- Lies between screw heads and the cast-iron hub floor of a robot's upper arm, where the arm is screwed to its shoulder drive.
- Datum: drive axis on the hub floor.
- Each pad serves one group of three M14 socket screws, on a 47 mm radius at −38°, 0° and +38°. Heads are 21 mm across.
- The floor's holes are 15.5 mm. The floor is flat out to 80 mm radius.
- A 16 mm plug on the axis must stay free to unscrew, and a second group sits opposite.
- Clamping force: 50 kN per screw, with reversing torque on the joint.
- Indoors, in view.
- 600 a year.

Under a bare M14 head, 50 kN presses on a ring of 158 mm², or 317 MPa on the iron. The joint holds by friction, so any settling there costs grip. A 4 mm steel pad spreads each head to about 29 mm across, which brings the pressure on the iron down to roughly 105 MPa. C45 takes the 295 MPa directly under the head.

One pad for three screws can't turn with the head as a loose washer does, and there are two pieces to place instead of six.

The shape is a segment: outer edge at 65 mm radius, straight inner edge 24 mm from the axis, corners rounded to 13 mm. It carries all three heads and leaves the centre plug free. The holes are 15 mm, slightly closer than the floor's, so the screws locate the pad.

It is flat, so it's laser cut, tumbled and blackened.

The part in build123d (millimetres):

```python
"""Hub pad."""

import math
from typing import NamedTuple
from build123d import *

CLEAR = {3: 3.4, 4: 4.5, 5: 5.5, 6: 6.6, 8: 9, 10: 11, 14: 15.5, 16: 18}


def polar(r, angle, centre=(0, 0)):
    return (centre[0] + r * math.cos(math.radians(angle)), centre[1] + r * math.sin(math.radians(angle)))


def circle_of(pcd, count, start=0, centre=(0, 0)):
    return [polar(pcd / 2, start + 360 * k / count, centre) for k in range(count)]


class Cycloidal(NamedTuple):
    """Two-stage cycloidal reducer. It stands on its output face, and its input side looks up."""
    flange: float
    pilot: float
    output: float
    case: tuple
    rim: tuple
    pcd: float
    screw: int
    out_screw: int
    out_r: float
    out_spread: float
    cheek: float
    disc: float
    length: float
    pinion: float
    hub: float
    seal: tuple

    @property
    def case_holes(self):
        return circle_of(self.pcd, 16, 11.25)

    @property
    def output_holes(self):
        return [polar(self.out_r, side + k * self.out_spread) for side in (0, 180) for k in (-1, 0, 1)]


LARGE = Cycloidal(190, 160, 124, (8, 72), (24, 48), 175, 8, 14, 47, 38, 26, 8, 66, 24, 35, (55, 8))
PAD_T, PAD_R, PAD_IN, PAD_CORNER = 4, 65, 24, 13


def outline(*runs, corner=0, inset=0):
    """A face through runs of points: a list of three is an arc, a lone point a corner. Gaps are closed by straight lines."""
    edges, ends = [], [(run[0], run[-1]) if isinstance(run, list) else (run, run) for run in runs]
    for run, (_, end), (start, _) in zip(runs, ends, ends[1:] + ends[:1]):
        if isinstance(run, list):
            edges.append(Edge.make_three_point_arc(*run))
        if end != start:
            edges.append(Edge.make_line(end, start))
    face = Face(Wire(edges))
    face = face if face.normal_at().Z > 0 else -face
    return softened(Face(face.outer_wire().offset_2d(-inset, Kind.INTERSECTION)) if inset else face, corner)


def softened(face, radius):
    """The face with its sharp corners rounded."""
    def sharp(vertex):
        a, b = [e.tangent_at(Vector(vertex)) for e in face.edges() if e.distance_to(vertex) < 1e-5][:2]
        return abs(a.dot(b)) < 0.999999

    face = face.fillet_2d(radius, [v for v in face.vertices() if sharp(v)]) if radius else face
    return face if face.normal_at().Z > 0 else -face


def plate(face, thickness, *sets, cut_outs=()):
    with BuildPart() as part:
        with BuildSketch():
            add(face)
            for cut_out in cut_outs:
                add(cut_out, mode=Mode.SUBTRACT)
            for d, points in sets:
                with Locations(points):
                    Circle(d / 2, mode=Mode.SUBTRACT)
        extrude(amount=thickness)
    return part.part


tip = math.sqrt(PAD_R ** 2 - PAD_IN ** 2)

result = plate(outline([(PAD_IN, -tip), (PAD_R, 0), (PAD_IN, tip)], corner=PAD_CORNER), PAD_T, (CLEAR[14] - 0.5, LARGE.output_holes[:3]))
```
